Each of a robot's four swinging tracks needs an arm that joins its drive axle to its tip wheel, lies inboard of the belt (48 mm from middle to middle) and bears up to 720 N m about the axle, in mud and rain. From the axle (x outward, y up, mm) it meets a steel hub with a 52 pilot and six M8 screws on a 76 circle, one of them straight above the axle, a 20 mm tip axle at (378, -31), a tie rod's M10 screw at (214, -75), and two rollers on M12 shoulder screws at (150, -88) and (251, -88). At (202, 31) a belt tensioner 65.4 wide, which reaches 13 below that point in mid-travel, slides 8 mm, square to a line that falls outward by 12.5°, with two M5 jacking screws 27 either side of its middle and two M6 clamp screws 53 either side and 3 above it; 400 arms a year serve left and right, front and rear.

Everything the arm carries lies in one plane, so a flat plate does the job: 6061-T6, cut by laser, with its seats milled afterwards. A thickness of 12 mm gives the rollers' M12 screws one diameter of thread.

The outline wraps the interfaces: radius 90 at the hub, 38 at the tip and 18 round each roller screw. The tensioner runs in an open notch 66 mm wide, whose floor takes the jacking screws.

The notch is the weak place in bending. A moment of 720 N m means 1.9 kN at the tip; across the roughly 120 mm of plate left under the notch that bends the arm with less than 20 MPa, jacking holes included. The same load acts 48 mm outboard of the plate's middle, and so also twists it with 91 N m: about 26 MPa of shear where the plate is narrowest, about 80 mm, just short of the tip axle. Together that stays under 50 MPa, against a yield point of about 240 MPa. The shape can therefore stay plain, without ribs.

All holes across the plate go right through and none is countersunk, so one drawing serves all four corners.

The model, in FreeCAD:

```python
"""Swing arm."""

import math
import FreeCAD as App
import Part
from FreeCAD import Vector

PITCH = {3: 0.5, 4: 0.7, 5: 0.8, 6: 1, 8: 1.25, 10: 1.5, 12: 1.75, 20: 1.5}  # ISO 261 coarse; M20 is a gland thread
CLEAR = {3: 3.4, 4: 4.5, 5: 5.5, 6: 6.6, 8: 9, 10: 11, 12: 13}  # ISO 273
TIP_BEARING = (20, 47, 20.6)
ARM_T = 12
ARM_ROOT_R = 90
ARM_TIP_R = 38
ARM_LOBE_R = 18
ARM_PILOT = 52
ARM_PCD = 76
TIP, HOLD_DOWN, TIE_ROD = (378, -31), (202, 31), (214, -75)  # from the axle: outward, up
ROAD_ROLLERS = ((150, -88), (251, -88))
ARM_EDGE_SLOPE, NOTCH_W, NOTCH_FLOOR = -12.5, 66, -18  # the arm's upper edge, and the width and floor of the tensioner's notch
JACK_X = 27
EAR_AT = (53, 3)  # the tensioner's clamp screws, from its middle: along the arm's upper edge, and square to it
YP = Vector(0, 1, 0)
ZP = Vector(0, 0, 1)


def polar(r, angle):
    return r * math.cos(math.radians(angle)), r * math.sin(math.radians(angle))


def both(half, middle=0):
    return middle - half, middle + half


def length(span):
    return span[1] - span[0]


def ring(pcd, count, z, start=0, at=(0, 0)):
    """Points on a bolt circle."""
    return [(at[0] + x, at[1] + y, z) for x, y in (polar(pcd / 2, start + 360 * k / count) for k in range(count))]


def wrap(wheels, z=0):
    """The closed path, anticlockwise, round wheels (x, y, r); a wheel with negative r presses it inward."""
    def touch(wheel, angle):
        x, y = polar(wheel[2], angle)
        return Vector(wheel[0] + x, wheel[1] + y, z)

    following = wheels[1:] + wheels[:1]
    normals = [math.degrees(math.atan2(b[1] - a[1], b[0] - a[0]) - math.acos((a[2] - b[2]) / math.dist(a[:2], b[:2])))
               for a, b in zip(wheels, following)]
    edges = []
    for wheel, other, come, go in zip(wheels, following, normals[-1:] + normals, normals):
        turn = (go - come) % 360 if wheel[2] > 0 else -((come - go) % 360)
        edges.append(Part.Arc(touch(wheel, come), touch(wheel, come + turn / 2), touch(wheel, go)).toShape())
        edges.append(Part.LineSegment(touch(wheel, go), touch(other, go)).toShape())
    return Part.Wire(edges)


def block(xs, ys, zs, radius):
    """A box between spans, its upright edges rounded."""
    box = Part.makeBox(length(xs), length(ys), length(zs), Vector(xs[0], ys[0], zs[0]))
    upright = [e for e in box.Edges if abs(e.Vertexes[0].Z - e.Vertexes[-1].Z) > length(zs) / 2]
    return box.makeFillet(radius, upright)


def drilled(points, way, d, depth):
    """Drills that enter at the points, through the face that looks that way."""
    return [Part.makeCylinder(d / 2, depth, Vector(*point), way * -1) for point in points]


def tapped(points, way, size, depth, through=False, beyond=2.5):
    """A metric thread; under a blind one the tap drill goes some pitches beyond it."""
    tools = drilled(points, way, size, depth)
    if not through:
        tools += drilled(points, way, round(size - PITCH[size] + 0.01, 1), depth + beyond * PITCH[size])
    return tools


TENSIONER = App.Placement(Vector(*HOLD_DOWN, 0), App.Rotation(ZP, ARM_EDGE_SLOPE))


def ear_screws(z):
    return [(x, EAR_AT[1], z) for x in both(EAR_AT[0])]


face, lobes = ARM_T / 2, [(*at, ARM_LOBE_R) for at in ROAD_ROLLERS]
outline = wrap([(0, 0, ARM_ROOT_R), *lobes, (ROAD_ROLLERS[1][0] + 42, -94, -20), (*TIP, ARM_TIP_R)], -face)
arm = Part.Face(outline).extrude(Vector(0, 0, ARM_T))

holes = drilled([(0, 0, face)], ZP, ARM_PILOT, ARM_T)
holes += drilled([(*TIP, face)], ZP, TIP_BEARING[0], ARM_T)
holes += drilled([(*TIE_ROD, face)], ZP, CLEAR[10], ARM_T)
holes += tapped(ring(ARM_PCD, 6, face, 30), ZP, 8, ARM_T, through=True)
holes += tapped([(*at, face) for at in ROAD_ROLLERS], ZP, 12, ARM_T, through=True)

seat = [block(both(NOTCH_W / 2), (NOTCH_FLOOR, NOTCH_FLOOR + NOTCH_W), both(face), 2)]
seat += tapped([(x, NOTCH_FLOOR, 0) for x in both(JACK_X)], YP, 5, 18)
seat += tapped(ear_screws(face), ZP, 6, ARM_T, through=True)

for tool in holes + [s.transformed(TENSIONER.toMatrix()) for s in seat]:
    arm = arm.cut(tool)

result = arm.removeSplitter()
Part.show(result)
```
